On a robot's sloping hood, a sensor mount rises through an opening that leaves 1.2 mm all round. Rain must not run down that gap to the electronics. Under the hood, and parallel to it, lies a steel plate of 142 x 106 mm with 20 mm corners, 2 mm below the hood's underside. The mount stands on this plate. Where it crosses the gap its outline is a rectangle of 83.3 x 78 mm with 24 mm corners, centred 15.9 mm ahead of the plate's centre, joined to one 46 mm wide with 10 mm corners that ends 56.7 mm behind the centre. The hood, a 2 mm aluminium sheet held by screws along its sides, 445 mm apart, lifts off for service and has to seal again each time, from -20 to 45 °C. Yearly need: 50.

Sealing anew after each service rules out sealant, so I use a ring of soft closed-cell EPDM foam, bonded to the plate; open cells would soak up the rain. It is 3 mm thick and closes to 2 mm where the hood is screwed to the plate, a squeeze of one third.

With the screws along its sides alone, the hood couldn't press that hard. At about 30 kPa, the nearly 70 cm² of foam under it need some 200 N, but 30 N already bulge the sheet by about 1 mm there. The hood would rise and squeeze the foam by little more than 0.1 mm, too little to seal surely. So four M4 screws hold it to the plate, 59 mm along the slope and 41 mm across from the plate's centre. Each takes a 2 mm spacer of 8 mm diameter, in a hole through the foam, and a sealing washer under its head. I ask the hood's designer for four 5.5 mm holes there, and the plate's designer for four M4 threads. Between the screws the sheet rises only about 0.3 mm, which leaves the foam squeezed by 0.7 mm, nearly a quarter.

The outside follows the plate, which supports the foam everywhere. The inside is cut 0.3 mm smaller than the mount all round, so the foam hugs it and water can't creep down its wall. That leaves a band at least 13 mm wide, with over 8 mm of foam between each spacer and the mount, much more than the 1.2 mm opening it has to cover.

The foam is laser-cut flat. That needs no die, and the keyhole shape costs no more than a plain ring.

The part in build123d (millimetres):

```python
"""Lidar gasket. x runs up the hood, with the plate's centre at x = 145; z = 0 lies on the plate."""

from math import cos, radians, tan
from build123d import *

SHEET = 2
FOAM = 3
FOAM_GAP = 2
HOOD_ANGLE = 20.5
LIDAR_PLATE = (142, 106, 145)
LIDAR_X = 122
MOUNT_W, MOUNT_R, MOUNT_TAIL, MOUNT_TAIL_W, MOUNT_TAIL_R = 78, 24, 68, 46, 10
SCREW_X, SCREW_Y, SPACER_D = 59, 41, 8  # hood to plate, from the plate's centre; the spacers are FOAM_GAP high


def rounded(w, h, r, x=0, y=0):
    """A rectangle with round corners, or a slot."""
    with BuildSketch() as sketch:
        with Locations((x, y)):
            if 2 * r == min(w, h):
                SlotOverall(max(w, h), min(w, h), 90 * (h > w))
            elif r:
                RectangleRounded(w, h, r)
            else:
                Rectangle(w, h)
    return sketch.sketch


def prism(sketch, plane, start, end, mode=Mode.ADD):
    extrude(plane.offset(start) * sketch, end - start, dir=plane.z_dir, mode=mode)


def mount_outline(depth, gap):
    """Where the upright lidar mount passes through a plane under the hood's face, with a gap round it."""
    slant = cos(radians(HOOD_ANGLE))
    middle = LIDAR_X / slant - depth * tan(radians(HOOD_ANGLE))
    return (rounded(MOUNT_W / slant + 2 * gap, MOUNT_W + 2 * gap, MOUNT_R + gap, middle)
            + rounded(MOUNT_TAIL / slant + 2 * gap, MOUNT_TAIL_W + 2 * gap, MOUNT_TAIL_R + gap, middle + MOUNT_TAIL / slant / 2))


def lidar_plate_outline():
    return rounded(*LIDAR_PLATE[:2], 20, LIDAR_PLATE[2])


with BuildPart() as part:
    prism(lidar_plate_outline() - mount_outline(SHEET + FOAM_GAP / 2, -0.3), Plane.XY, 0, FOAM)
    with Locations(*((LIDAR_PLATE[2] + i * SCREW_X, j * SCREW_Y, FOAM / 2) for i in (-1, 1) for j in (-1, 1))):
        Cylinder(SPACER_D / 2, FOAM, mode=Mode.SUBTRACT)  # for the spacers

result = part.part
```
